If a robot's first axis overruns, this pin under its rotating turret strikes a swinging dog and ends the turn. It stands in a lug of ductile iron, 84 mm wide and 59 mm deep, whose bore is made to suit and opens downward at 205 mm from the axis; the dog lies from 20.4 to 47 mm below the lug's face, and a fixed plate passes 50 mm below it. The drive alone presses with 25 kN and a full-speed overrun with an estimated 68 kN, after which the pin must still be straight; it works in a dusty, sometimes damp room, and 100 a year are needed.

The pin is a short cantilever, and bending at the lug's face sizes it. The dog's middle is 33.7 mm below that face. At 32 mm diameter, 68 kN gives 68,000 × 33.7 / 3,217 = 712 MPa. A 30 mm pin would see 865 MPa.

That calls for 42CrMo4 bar, bought quenched and tempered, with a proof stress of about 750 MPa at this size. The margin is thin, and the force is still to be tested. The bar isn't hardened further, since a blow asks for toughness.

Of the 98 mm length, 50 mm sits in the lug, about one and a half diameters, and 48 mm stands out. That covers the dog's full height and clears the fixed plate by 2 mm. The pin is plain, with no step or groove to start a crack, and is held by a press fit alone. Small chamfers at both ends start it in its bore. It is turned and blackened.

The part in CadQuery (millimetres):

```python
"""J1 stop pin, upright as fitted; z = 0 is its free lower end, 48 mm below the lug's face."""

import cadquery as cq

LEAD_IN = 0.6

J1_PIN_D = 32
J1_PIN_LENGTH = 98

result = (
    cq.Workplane("XY")
    .circle(J1_PIN_D / 2)
    .extrude(J1_PIN_LENGTH)
    .faces("<Z or >Z")
    .edges()
    .chamfer(LEAD_IN)
)
```
